Inside a hollow robot joint, this part links motor, brake and gear input, and lets a tube of leads, which turns with the joint's output, pass through it. Positions are mm from the joint's output face.

- Wire tube: 16 mm outside, right through.
- Gear input hub: 25 mm bore, 34 to 48, bonded; it also needs positive drive.
- Lip seal: 25 mm, 49 to 53.
- Front bearing: 25 × 37 × 7, from 54. It takes the gear's thrust both ways.
- Motor magnets: 28 mm bore, 63 to 83, bonded.
- Brake hub: 27 mm bore, from 88, bonded; it also needs positive drive.
- Rear bearing: 25 × 32 × 4, from 104.
- Encoder ring: 23.5 mm bore, from 111.5, 2 mm wide, bonded.
- Peak torque 3.3 N m at up to 3,200 rpm. The gap between magnets and stator is 0.5 mm.
- Two per robot, 200 a year.

The wire tube sets the bore: 17 mm leaves 0.5 mm all round. The 25 mm bearings set the outside, which leaves 4 mm of wall. Torque hardly matters, since 3.3 N m gives about 1.5 MPa of shear at the thinnest section.

I turn the shaft from 42CrMo4, harden it so that the seal lip doesn't wear a groove, and grind the seats in one holding, because the magnets run only 0.5 mm from the stator.

Diameters step up to a 32 mm collar between 83 and 88, then down again. Magnets and gear hub go on from the front, brake and rear bearing from the back, and each meets a shoulder or an end. A retaining-ring groove 0.3 mm deep, just ahead of the front bearing, traps it against its shoulder, so thrust is held both ways. The shaft's front end stops the gear hub only rearward; forward, its bond holds it on the shaft.

Flats 0.6 mm deep drive the gear hub and the brake hub. The front flat stops at 48, so the seal runs on a full round.

The part in CadQuery (millimetres):

```python
"""Rotor shaft 32."""

import math
import cadquery as cq

LEAD = 0.5
TIGHT = 0.01  # a thin bearing's inner ring on a ground seat, k5

SHIELD_PILOT = 2
SHIELD_T = 11
RECESS_DEPTH = 6
DRIVE_FLAT = 0.6  # on the rotor shaft, in the wave generator and in the brake's hub
CLIP_GROOVE_W = 0.6
CLIP_GROOVE_DEPTH = 0.3

gear_l = 53
spline_w = 14
flange_t = 5  # motor flange
stator_l = 28
end_turns = 4
brake_l = 16
shaft_d = 25
front_w = 7  # front rotor bearing
seal_w = 4
tube_d = 16  # wire tube

flange_z = gear_l + flange_t
front_z = gear_l + 1
clip_d = shaft_d - 2 * CLIP_GROOVE_DEPTH
stack_z = flange_z + 1 + end_turns
stack_l = stator_l - 2 * end_turns
brake_z = flange_z + stator_l + 2
pilot_z = brake_z + brake_l
rear_z = pilot_z + SHIELD_PILOT
recess_z = rear_z + SHIELD_T - RECESS_DEPTH
generator_z = gear_l - spline_w - seal_w - 1


def outline(corners):
    """The points of a closed outline; a third value chamfers that corner."""
    points = []
    for i, (x, y, *size) in enumerate(corners):
        if not size:
            points.append((x, y))
            continue
        for nx, ny, *_ in (corners[i - 1], corners[(i + 1) % len(corners)]):
            t = size[0] / math.hypot(nx - x, ny - y)
            points.append((x + t * (nx - x), y + t * (ny - y)))
    return points


def turned(*corners):
    """Revolves corners of (diameter, z) about z."""
    points = outline([(d / 2, *rest) for d, *rest in corners])
    return cq.Workplane("XZ").polyline(points).close().revolve(360, (0, 0, 0), (0, 1, 0))


def ring(d, bore, z0, z1):
    return turned((bore, z0), (d, z0), (d, z1), (bore, z1))


def drive_flat(seat, z, length):
    return (
        cq.Workplane("XY", origin=(0, seat / 2 - DRIVE_FLAT, z))
        .box(10, 2, length, centered=(True, False, False))
    )


def shaft_blank():
    """Seats from the front: wave generator, seal and bearing; rotor; collar; brake hub; rear bearing; encoder ring."""
    b, bore, z0, z1 = shaft_d, tube_d + 1, generator_z, recess_z + 2.5
    seat, shoulder, collar = b + TIGHT, front_z + front_w, stack_z + stack_l
    return turned(
        (bore, z0), (seat, z0, LEAD), (seat, shoulder),
        (b + 3, shoulder, 0.3), (b + 3, collar),
        (b + 7, collar), (b + 7, brake_z),
        (b + 2, brake_z), (b + 2, pilot_z, 0.3),
        (seat, pilot_z), (seat, recess_z + 0.5, 0.3),
        (b - 1.5, recess_z + 0.5), (b - 1.5, z1, 0.3), (bore, z1),
    )


def make_rotor_shaft():
    return (
        shaft_blank()
        .cut(ring(shaft_d + 1, clip_d, front_z - CLIP_GROOVE_W, front_z))
        .cut(drive_flat(shaft_d, generator_z, spline_w))
        .cut(drive_flat(shaft_d + 2, brake_z, brake_l))
    )


result = make_rotor_shaft()
```
